- The finger lever of an airbrush: pressed for air, drawn back for paint.
- Datum: its pivot, a 1 mm pin through a tongue 1.4 mm thick. Heights are square to the barrel.
- The pivot sits in a 3.3 mm round bore; above it the lever moves in a slot 3.3 mm wide.
- A 1.2 mm needle runs across the lever's middle, its axis 2.6 mm above the pivot, or 3.75 mm with the trigger pressed.
- The barrel's top is 8.1 mm above the pivot, or 9.25 mm pressed.
- The lever leans 17° forward at rest and swings back 21.7° with the air on. The fingertip must then move at least 5 mm.
- A rounded rocker bears on its rear, 2 mm behind its centreline and 5.6 to 8.1 mm up the lever.
- Rough use: 50 N down, 30 N back.
- Handled with thinner on the fingers. 15,000 a year.

Five millimetres over 21.7° needs a lever of 13.2 mm; I make it 15.3 mm, which gives 5.8 mm. The 12 mm button still clears the barrel when pressed.

The lever must pass the needle, so its lower end is a fork with a 1.5 mm slot. With the trigger pressed and leaning forward, the needle reaches (3.75 + 0.6)/cos 17° + 2 tan 17° = 5.2 mm up, so the slot runs to 5.5 mm.

The stem is 4 mm round where the rocker bears, with flats 3.2 mm apart to run in the slot. Its lower end is a 3.2 mm ball shape that turns inside the bore. The weakest place is the 2.9 mm neck: 30 N at the button puts 52 N on the pivot, and 52 × 2.6 / 0.66 mm³ is about 200 MPa, which hard-drawn brass carries.

It is turned from knurled brass rod, milled, drilled and chromed. Two countersunk cross holes pierce the stem.

CAD program (FreeCAD, mm):

```python
"""Trigger."""

import math

import FreeCAD as App
import Part
from FreeCAD import Vector

BODY_L = 78
PLAY = 0.05
PIVOT_D = 1
BALL_R = 1.6
FORK_W = 1.5
FORK_END = 5.5
TRIGGER_D, TRIGGER_NECK, BUTTON_AT = 4, 2.9, 12.7
BUTTON_D, BUTTON_START, BUTTON_END = 12, 13.1, 14.2
KNURL_COUNT, KNURL_DEPTH = 40, 0.25  # straight, and drawn in the rod that the piece is turned from
TRIGGER_HOLES, TRIGGER_HOLE_D = (8.8, 11.1), 1.6
SINK_D, SINK_DEPTH, SINK_POINT = 2.1, 0.15, 118


def arc(start, end, r):
    """An arc in the XZ plane that bulges to the right of its travel."""
    chord = end - start
    rise = r - math.sqrt(r**2 - (chord.Length / 2) ** 2)
    out = Vector(chord.z, 0, -chord.x).normalize()
    return Part.Arc(start, (start + end) * 0.5 + out * rise, end).toShape()


def teeth(count, d, depth):
    """The corners of a knurl's section, before its crests are turned."""
    corners = []
    for k in range(2 * count):
        r = d / 2 + (0.1 if k % 2 == 0 else -depth)
        angle = math.pi * k / count
        corners.append(Vector(r * math.cos(angle), r * math.sin(angle), 0))
    return corners


def sink(z, side):
    """A countersink in one of the flats, with a drill's point."""
    r = SINK_D / 2
    start = BALL_R + SINK_D / 4
    end = BALL_R - SINK_DEPTH
    tip = end - r / math.tan(math.radians(SINK_POINT / 2))
    section = Part.makePolygon([
        Vector(0, side * start, z),
        Vector(r, side * start, z),
        Vector(r, side * end, z),
        Vector(0, side * tip, z),
        Vector(0, side * start, z),
    ])
    return Part.Face(section).revolve(Vector(0, 0, z), Vector(0, 1, 0), 360)


bottom = Vector(0, 0, -BALL_R)
top = Vector(0, 0, 15.3)
outline = Part.makePolygon([
    Vector(BALL_R, 0, 0),
    Vector(TRIGGER_NECK / 2, 0, 1),
    Vector(TRIGGER_NECK / 2, 0, 2.6),
    Vector(TRIGGER_D / 2, 0, FORK_END),
    Vector(TRIGGER_D / 2, 0, BUTTON_AT),
    Vector(10.6 / 2, 0, BUTTON_AT),
    Vector(BUTTON_D / 2, 0, BUTTON_START),
    Vector(BUTTON_D / 2, 0, BUTTON_END),
    Vector(8 / 2, 0, 15.1),
])
profile = Part.Wire(
    [arc(bottom, Vector(BALL_R, 0, 0), BALL_R)]
    + outline.Edges
    + [arc(Vector(8 / 2, 0, 15.1), top, 40), Part.LineSegment(top, bottom).toShape()]
)
trigger = Part.Face(profile).revolve(Vector(0, 0, 0), Vector(0, 0, 1), 360)

for y in (BALL_R, -BALL_R - 2):
    flat = Part.makeBox(6, 2, BUTTON_AT + BALL_R, Vector(-3, y, -BALL_R))
    trigger = trigger.cut(flat)

corners = teeth(KNURL_COUNT, BUTTON_D, KNURL_DEPTH)
section = Part.Face(Part.makePolygon(corners + corners[:1]))
section.translate(Vector(0, 0, -BODY_L))
knurl = section.extrude(Vector(0, 0, 2 * BODY_L))
trigger = trigger.common(knurl)

fork = Part.makeBox(
    2 * TRIGGER_D, FORK_W, 2 * FORK_END, Vector(-TRIGGER_D, -FORK_W / 2, -FORK_END)
)
trigger = trigger.cut(fork)

pivot = Part.makeCylinder(
    PIVOT_D / 2 + PLAY, 2 * TRIGGER_D, Vector(0, -TRIGGER_D, 0), Vector(0, 1, 0)
)
trigger = trigger.cut(pivot)

for z in TRIGGER_HOLES:
    hole = Part.makeCylinder(
        TRIGGER_HOLE_D / 2, 2 * TRIGGER_D, Vector(0, -TRIGGER_D, z), Vector(0, 1, 0)
    )
    trigger = trigger.cut(hole)
    for side in (1, -1):
        trigger = trigger.cut(sink(z, side))

result = trigger.removeSplitter()
Part.show(result)
```
